- Outer long member of a welding positioner's welded base, 2,570 mm long. Two per base, 400 a year.
- Datum: middle of the length, on the beam's axis.
- A parallel centre beam lies 226 mm away. Cross members 126 mm long are welded between the two at 0, ±490, ±850 and ±1,235 mm.
- On top: pads at ±273 and ±603 mm, tie plates at 0 and ±490 mm, end plates beyond ±813 mm. Underneath: foot plates at ±490 and ±1,070 mm, tie plates at 0 and ±850 mm.
- Outer side: 12 mm thick anchor pads at ±660 and ±1,249 mm. Each takes an M12 screw, 18 mm below the axis, whose tip passes 12.5 mm beyond the pad.
- Bending: the base is lifted 438 mm from its middle with 330 kg centred 1,030 mm out, 960 N m on each of two beams. Twist: 8.1 kN from a foot, 96 mm outside the axis.
- Indoors, painted.

The beam needs flat faces on all four sides for welding, and it should resist twist. A closed square tube gives both, where an open channel would twist. The 226 mm pitch and 126 mm cross members fix its width at 100 mm.

I take 100 × 100 × 8 mm S235 tube, sawn to 2,570 mm. Its section modulus is about 79 cm³, so the lift causes 960,000 / 79,000 = 12 MPa. Strength is no concern.

The only other work is four 14 mm holes through the outer wall, where the M12 screws' tips come through the pads. The inner wall stays whole. At 18 mm below the axis the holes lie well within the flat, which ends 38 mm from the axis at the 12 mm corners.

The part in OpenSCAD (millimetres):

```openscad
// Side beam.

$fn = 96;

CLEARANCE_12 = 14;
BASE_LENGTH = 2570;
TUBE = 100;
TUBE_WALL = 8;
TUBE_R = 12;
BEAM_BOTTOM = 66;
BEAM_MID = BEAM_BOTTOM + TUBE / 2;
ANCHORS_AT = [-1249, -660, 660, 1249];
ANCHOR_BOLT_Z = 98;

module rounded_square(size, r) {
    offset(r = r)
        square(size - 2 * r, center = true);
}

module tube_section() {
    difference() {
        rounded_square(TUBE, TUBE_R);
        rounded_square(TUBE - 2 * TUBE_WALL, TUBE_R - TUBE_WALL);
    }
}

// Anchor bolt holes, through the wall on the -y side only
module beam_holes() {
    for (x = ANCHORS_AT)
        translate([x, 0, ANCHOR_BOLT_Z - BEAM_MID])
            rotate([90, 0, 0])
                cylinder(h = TUBE, d = CLEARANCE_12);
}

module beam() {
    difference() {
        rotate([90, 0, 90])
            linear_extrude(height = BASE_LENGTH, center = true)
                tube_section();
        beam_holes();
    }
}

beam();
```
